- Shuts a ball bearing into its housing, so that it locates a pulley shaft endways.
- Datum: the housing's outer face, on the shaft's axis.
- Bearing: 6005 in a 47 mm bore, its outer face 3.5 below the datum. The outer ring's face runs from 40 to 47 mm diameter.
- Turning inside: the shaft's end, 0.5 below the datum, and a circlip that sweeps 33.2 mm.
- Housing threads: M4 at ±17 across and ±21.5 up and down.
- Screw recesses, 9.5 wide, lie at ±29 across and ±19 up and down, and must stay open. The housing's face ends 27 above the axis and 29 below.
- Only the belt's sideways drift loads it.
- 500 a year.

The retainer must stop the outer ring without squeezing it or touching anything that turns. A spigot 46.9 across enters the bore by 3.4 mm, where the ring lies 3.5 down. That leaves 0.1 mm of end float, and the plate seats on the housing and not on the bearing. The 42 mm bore keeps the spigot on the outer ring and passes the circlip with more than 4 mm all round.

The plate is 48 × 52 × 3 mm. Its width just fits between the screw recesses, whose edges are 48.5 apart. Its height stays within the housing's face and leaves 4.5 mm outside the screw centres.

It is milled from 6061-T6 flat bar. The spigot's end and the plate's seat are cut in one set-up, because the step between them sets the float.

The part in OpenSCAD (millimetres):

```openscad
// Bearing retainer. Its spigot shuts the locating bearing's outer ring in against the housing's shoulder.

$fn = 96;

CLEAR_4 = 4.5;
LEAD_IN = 0.5;

// The corners of a rectangle about the origin.
function four(a, b) = [[-a, -b], [a, -b], [a, b], [-a, b]];

LOCATING_BEARING = [25, 47, 12, 32];
LOCATING_X = 20.5;
CLIP_X = LOCATING_X + LOCATING_BEARING[2];
CHEEK_X = 36;
RETAINER_W = 48;
RETAINER_H = 52;
RETAINER_R = 4;
RETAINER_T = 3;
RETAINER_BORE = 42;
RETAINER_PLAY = 0.1;
END_FLOAT = 0.1;
RETAINER_HOLES = four(17, 21.5);
RETAINER_SPIGOT = CHEEK_X - CLIP_X - END_FLOAT;

spigot = (LOCATING_BEARING[1] - RETAINER_PLAY) / 2;
eps = 0.01;

module plate() {
    linear_extrude(RETAINER_T)
        offset(r = RETAINER_R)
            square([RETAINER_W - 2 * RETAINER_R, RETAINER_H - 2 * RETAINER_R], center = true);
}

module spigot_boss() {
    rotate_extrude()
        polygon([
            [0, eps],
            [spigot, eps],
            [spigot, LEAD_IN - RETAINER_SPIGOT],
            [spigot - LEAD_IN, -RETAINER_SPIGOT],
            [0, -RETAINER_SPIGOT]
        ]);
}

difference() {
    union() {
        plate();
        spigot_boss();
    }
    translate([0, 0, -RETAINER_SPIGOT - eps])
        cylinder(d = RETAINER_BORE, h = RETAINER_T + RETAINER_SPIGOT + 2 * eps);
    for (p = RETAINER_HOLES)
        translate([p[0], p[1], -eps])
            cylinder(d = CLEAR_4, h = RETAINER_T + 2 * eps);
}
```
